Inside each fork of a pallet truck a rocker swings the load roller down. This part is the rocker's pivot.

Datum: the middle of the fork, which is 180 mm wide. The pin sits in two bosses of 25 mm bore, from 71 to 90 mm out on each side. The rocker turns 58° on two greased bushes of 25 mm bore, each 20 mm long and centred 58.5 mm out. The worst load is 31 kN, mainly toward the fork's tip and slightly upward.

Each boss has an M5 set screw, 77.5 mm out, which leans 45° from below toward the heel. The pin goes in from the side after the rocker is in place. Nothing may stand out from the fork, because pallets pass close by. Both bushes must be greased from outside without dismantling. Floors are dry but dusty. 600 a year.

A head or circlip would stand out of the fork, so the pin is plain: 24.95 mm in diameter and 180 mm long, flush at both sides. The set screws hold it in two spots, 6 mm wide and 2 mm deep, on the side where it does not press on the bosses.

Each bush passes 15.5 kN to a boss 22 mm further out. That is 341 N m, or 224 MPa in the pin. It is turned from 42CrMo4, induction hardened and ground for the bushes.

Each end has a recess 12 mm across and 4 deep, so a flush M6 grease nipple sits below the surface. A 5 mm bore leads on to 35 mm from the end, and 31.5 mm from the end a 3 mm cross hole opens from it under the middle of the bush. The cross holes stand 45° from the spots and so point downward, close to the neutral axis of a load that is nearly level.

The model, in build123d:

```python
"""Pivot pin. Its middle is the origin and z runs across the fork; the spots face -y, so down in the truck is midway between +x and -y."""

from build123d import *

WEB = 12
SHEET = 6
FORK_W = 180
PIVOT_D = 25
PIN_PLAY = 0.05
LONG_BUSH = 20
ROCKER_GAP = 113
ROCKER_GRIP = ROCKER_GAP + 2 * WEB
BOSS_L, KEEPER_SPOT = (FORK_W - ROCKER_GRIP) / 2 - SHEET - 2.5, (6, 2)
KEEPER_ANGLE = 45  # the set screws lean from below toward the heel, on the side of the boss that the pin doesn't load
KEEPER_X, GREASE_X = FORK_W / 2 - SHEET - BOSS_L / 2, (ROCKER_GRIP - LONG_BUSH) / 2
NIPPLE_RECESS, NIPPLE_THREAD, GREASE_BORE, GREASE_HOLE = (12, 4), 9, (5, 35), 3
SIDES = (-1, 1)
CUT = Mode.SUBTRACT
ON_FLOOR = (Align.CENTER, Align.CENTER, Align.MIN)


def outline(points, radius=0, mode=Mode.ADD):
    """A polygon in the open sketch, its corners rounded."""
    points = [tuple(p)[:2] for p in points]
    if sum(a[0] * b[1] - b[0] * a[1] for a, b in zip(points, points[1:] + points[:1])) < 0:
        points.reverse()
    face = Face(Wire.make_polygon(points))
    add(face.fillet_2d(radius, face.vertices()) if radius else face, mode=mode)


def rounds(d, start, end, at=((0, 0),), plane=Plane.XY, mode=Mode.ADD):
    """Bosses, or with CUT bores, along the plane's normal."""
    with Locations(*[plane.location * Pos(u, v, start) for u, v in at]):
        Cylinder(d / 2, end - start, align=ON_FLOOR, mode=mode)


def turned(profile):
    """A body of revolution about z from (diameter, z) corners."""
    with BuildSketch(Plane.XZ, mode=Mode.PRIVATE) as sketch:
        outline([(d / 2, z) for d, z in profile])
    revolve(sketch.sketch, Axis.Z)


d, end = PIVOT_D - PIN_PLAY, FORK_W / 2
floor, bottom = end - NIPPLE_RECESS[1], end - GREASE_BORE[1]
half = [(d, end - 2), (d - 2, end), (NIPPLE_RECESS[0], end), (NIPPLE_RECESS[0], floor), (6, floor), (6, floor - NIPPLE_THREAD),
        (GREASE_BORE[0], floor - NIPPLE_THREAD), (GREASE_BORE[0], bottom), (0, bottom)]
with BuildPart() as part:
    turned([(dia, -z) for dia, z in reversed(half)] + half)
    rounds(KEEPER_SPOT[0], PIVOT_D / 2 - KEEPER_SPOT[1], PIVOT_D, [(0, way * KEEPER_X) for way in SIDES], Plane.XZ, CUT)
    rounds(GREASE_HOLE, 0, PIVOT_D, [(0, way * GREASE_X) for way in SIDES], Plane.XZ.rotated((0, 0, KEEPER_ANGLE)), CUT)

result = part.part
```
